Cooling water for two sputter cathodes at 1200 V leaks a small current, about 0.15 mA a hose. Two stainless hose unions lead most of it to earth, and this bracket holds them under the earthed base plate.

Datum: the plate's underside on the chamber's axis, with x to the right and y to the back.

- The plate has M4 holes at (0, 123) and (0, 139), 10 mm deep. Its underside is flat out to a radius of 148 mm.
- The unions have M14 x 1 threads along x, at y = 160 and 185, 27 mm down. Their nuts seat at x = -20 on toothed washers 20 mm across.
- Two 6 mm hoses run along y and must be tied at y = 138, 61 and 79 mm down.
- Keep clear of a cover 90 mm across at (34, 72), a nut 28 mm across at (-30, 104), and cables behind y = 201.
- The path from union to plate must conduct for good.
- 30 a year.

The unions hang below and behind the plate's edge, and the bracket is also their earth wire. An angle of 2 mm aluminium sheet does both with one bend. At 30 a year, laser cutting and bending need no tooling. 5052 takes the 2 mm inside radius. The sheet stays bare, since paint would break the path to earth.

The upper leg is 28 mm wide and takes two M4 screws. The wall hangs 90 mm down at x = -20. Both legs run from y = 116, which clears the cover and the nut, to y = 199, in front of the cables.

The unions go through 14.5 mm holes. Their washers end 13 mm below the start of the bend, so the teeth bite on flat metal.

Two pairs of slots, each 6 x 3 mm, take cable ties for the hoses. The wall reaches 5.5 mm below the lowest slot.

CAD program (build123d, mm):

```python
"""Union bracket. Screwed bare under the base plate: its two unions earth the cooling water before and between the cathodes.

Drawn in its place in the machine: the plate's underside lies on z = 282, and the chamber's axis on x = y = 0
"""

from build123d import *

CLEAR = {2.5: 2.9, 3: 3.4, 4: 4.5, 5: 5.5, 6: 6.6, 8: 9, 10: 11}
CASE_TOP = 290
SHEET, BEND_R = 2, 2
BULKHEAD = 14
PLATE_RIM = 12
PLATE_T = 20
PLATE_TOP = CASE_TOP + PLATE_RIM
PLATE_UNDER = PLATE_TOP - PLATE_T
UNION_BRACKET, UNION_BRACKET_Z = (-20, 8, 116, 199), 192  # left, right, front, back, and its lower edge
UNION_BRACKET_SCREWS, UNIONS = [(0, 123), (0, 139)], [(185, 255), (160, 255)]  # the unions before and between the cathodes
UNION_TIES = {"cathode 1 hose": (138, 203, 0), "cathode 2 hose": (138, 221, 0)}  # y, z, and the way of the hose
TIE_SLOT, TIE_SPAN = (6, 3), 8
UP = (0, 0, 1)
RIGHT = (1, 0, 0)
BACK = (0, 1, 0)
STANDING = (Align.CENTER, Align.CENTER, Align.MIN)


def outline(points, plane=Plane.XY):
    """A polygon on a plane; a third number rounds that corner."""
    plain = [p[:2] for p in points]
    clockwise = sum(a[0] * b[1] - a[1] * b[0] for a, b in zip(plain, plain[1:] + plain[:1])) < 0
    with BuildSketch(plane) as sketch:
        Polygon(*(plain[::-1] if clockwise else plain), align=None)
        for u, v, radius in (p for p in points if len(p) == 3 and p[2]):
            fillet(sketch.vertices().sort_by_distance((u, v, 0))[0], radius)
    return sketch.sketch


def rod(d, length, at=(0, 0, 0), along=UP, mode=Mode.ADD):
    with Locations(Plane(at, z_dir=along)):
        Cylinder(d / 2, length, align=STANDING, mode=mode)


def drill(d, depth, at=(0, 0, 0), along=UP):
    rod(d, depth, at, along, Mode.SUBTRACT)


def holes(d, points, z0, z1):
    with Locations(*[(x, y, z0) for x, y in points]):
        Cylinder(d / 2, z1 - z0, align=STANDING, mode=Mode.SUBTRACT)


ON_UNION_TIES = {name: Location(Plane((UNION_BRACKET[0] + SHEET, y, z), BACK, RIGHT)) * Rot(0, 0, turn) for name, (y, z, turn) in UNION_TIES.items()}


def tie_slots(places):
    """A pair of slots for a cable tie, through the sheet at each place; the bundle lies along the place's own x, here the machine's y."""
    with Locations(*places), GridLocations(1, TIE_SPAN, 1, 2):
        Box(*TIE_SLOT, SHEET, align=(Align.CENTER, Align.CENTER, Align.MAX), mode=Mode.SUBTRACT)


left, right, front, back = UNION_BRACKET
under, inside = PLATE_UNDER - SHEET, left + SHEET
with BuildPart() as bracket:
    section = [(right, PLATE_UNDER), (left, PLATE_UNDER, BEND_R + SHEET), (left, UNION_BRACKET_Z), (inside, UNION_BRACKET_Z), (inside, under, BEND_R), (right, under)]
    extrude(outline(section, Plane.XZ.offset(-back)), back - front)
    holes(CLEAR[4], UNION_BRACKET_SCREWS, under, PLATE_UNDER)
    for place in UNIONS:
        drill(BULKHEAD + 0.5, SHEET, (left, *place), RIGHT)
    tie_slots(ON_UNION_TIES.values())

result = bracket.part
```
